- Lines a double-sided mirror head, reflects its light outward and positions everything inside.
- Datum: the head's centre plane, z = 0, toward the concave glass.
- Around it: a steel band, 114.4 mm inner radius. Two diffusers rest on it at z = ±14.5, radius 111 to 114.
- Glasses: 96 mm radius; backs at z = −4 (flat) and about z = 3.6 near the rim (concave). Foam cushions, 5 mm thick when free, press them apart with 30 N in all.
- Diffuser ribs at 97 to 98.4 mm radius come within 4.2 mm of the centre plane.
- Light boards: two arcs, 99 to 110 mm radius, 1.6 mm thick, rear face at z = 0. Screws 2.2 × 6.5 mm at 104.5 mm radius, at 30, 150, 210 and 330°.
- Pivot bushings: on the x axis, 10 mm round, with a waist 6 mm wide from 111.9 to 114.2 mm radius. The carrier slides over them toward −z and must lock them in.
- 50,000 a year.

White ABS reflects the light, and one moulding can hold boards, cushions and bushings. The ring has a radius of 114.1 mm and is 29 mm high, so it also spaces the diffusers. It is 2 mm thick at the centre plane, where the mould parts, and thins with 1° of draft to 1.5 mm at the ends.

Six fingers, 1.4 mm thick, reach inward under the concave glass's rim. Each tip has a 7 × 20 mm plate for a cushion and rests on the flat glass directly behind it. The 30 N therefore passes straight through the tips and does not bend the fingers. At 4 mm deep they clear the diffusers' ribs.

Four of the fingers carry a 5 mm screw boss with a 1.7 mm pilot hole.

Two notches, open toward −z, straddle the bushings' waists. They narrow from 6.7 to 6 mm, so they are easy to start and close-fitting when home.

CAD program (FreeCAD, mm):

```python
"""Carrier."""

from math import cos, radians, sin, tan

import FreeCAD as App
import Part
from FreeCAD import Vector

WALL, RIB, DRAFT, PLAY = 2, 1.4, 1, 0.2  # mouldings
PILOT = 1.7
SCREW_BOSS = 5
HEAD_R = 115
LINING_R, CARRIER_HALF = HEAD_R - 0.9, 14.5
GLASS_R = 96
GLASS_T = 2
GLASS_Z = 6
GLASS_BACK = GLASS_Z - GLASS_T
CUSHION_W = 7
CUSHION_L = 20
CUSHION_R = 1
FINGER_R = GLASS_R - CUSHION_W / 2
ARC_R = 104.5
EARS = [(ARC_R * cos(radians(angle)), ARC_R * sin(radians(angle))) for angle in (30, 150, 210, 330)]
EAR_BOSS_H = 5.5
FLANGE_T = 2
FACE_X = HEAD_R + FLANGE_T
SHANK_D = 10
WAIST = 6

Z_AXIS = Vector(0, 0, 1)
slope = tan(radians(DRAFT))


def finger_outline(length, inset, z):
    x1, x2 = FINGER_R - WALL + inset, FINGER_R - WALL + length - inset
    y = RIB / 2 - inset
    return Part.makePolygon([Vector(x1, -y, z), Vector(x2, -y, z), Vector(x2, y, z),
                             Vector(x1, y, z), Vector(x1, -y, z)])


def tip_outline(r, z):
    x, y = CUSHION_W / 2 - CUSHION_R, CUSHION_L / 2 - CUSHION_R  # centres of the corners
    return Part.Wire([
        Part.makeCircle(r, Vector(x, y, z), Z_AXIS, 0, 90),
        Part.makeLine(Vector(x, y + r, z), Vector(-x, y + r, z)),
        Part.makeCircle(r, Vector(-x, y, z), Z_AXIS, 90, 180),
        Part.makeLine(Vector(-x - r, y, z), Vector(-x - r, -y, z)),
        Part.makeCircle(r, Vector(-x, -y, z), Z_AXIS, 180, 270),
        Part.makeLine(Vector(-x, -y - r, z), Vector(x, -y - r, z)),
        Part.makeCircle(r, Vector(x, -y, z), Z_AXIS, 270, 360),
        Part.makeLine(Vector(x + r, -y, z), Vector(x + r, y, z)),
    ])


inside, lean = LINING_R - WALL, CARRIER_HALF * slope
notch = CARRIER_HALF + SHANK_D / 2 + PLAY

profile = [(LINING_R, 0), (LINING_R - lean, CARRIER_HALF), (inside + lean, CARRIER_HALF),
           (inside, 0), (inside + lean, -CARRIER_HALF), (LINING_R - lean, -CARRIER_HALF)]
profile.append(profile[0])
ring = Part.Face(Part.makePolygon([Vector(x, 0, z) for x, z in profile])).revolve(Vector(), Z_AXIS, 360)

# fingers that bear behind the flat mirror's rim
finger_l = LINING_R - FINGER_R + WALL / 2
finger = Part.makeLoft([finger_outline(finger_l, GLASS_BACK * slope, -GLASS_BACK),
                        finger_outline(finger_l, 0, 0)], True, True)
fingers = [finger.rotated(Vector(), Z_AXIS, angle) for angle in range(30, 390, 60)]

# their tips carry the cushions
tip = Part.makeLoft([tip_outline(CUSHION_R - WALL * slope, -WALL),
                     tip_outline(CUSHION_R, 0)], True, True)
tip = tip.translated(Vector(FINGER_R, 0, 0))
tips = [tip.rotated(Vector(), Z_AXIS, angle) for angle in range(30, 390, 60)]

# screw bosses
bosses = [Part.makeCone(SCREW_BOSS / 2 - EAR_BOSS_H * slope, SCREW_BOSS / 2, EAR_BOSS_H,
                        Vector(x, y, -EAR_BOSS_H)) for x, y in EARS]
pilots = [Part.makeCylinder(PILOT / 2, 2 * CARRIER_HALF, Vector(x, y, -CARRIER_HALF)) for x, y in EARS]

part = ring.multiFuse(fingers + tips + bosses).removeSplitter()
part = part.cut(pilots)

# notches for the waists of the pin bushings
foot = WAIST / 2 + notch * slope
outline = [(-foot, -CARRIER_HALF), (foot, -CARRIER_HALF),
           (WAIST / 2, notch - CARRIER_HALF), (-WAIST / 2, notch - CARRIER_HALF)]
outline.append(outline[0])
notches = Part.Face(Part.makePolygon([Vector(-FACE_X, y, z) for y, z in outline]))
part = part.cut(notches.extrude(Vector(2 * FACE_X, 0, 0)))

result = part.removeSplitter()
Part.show(result)
```
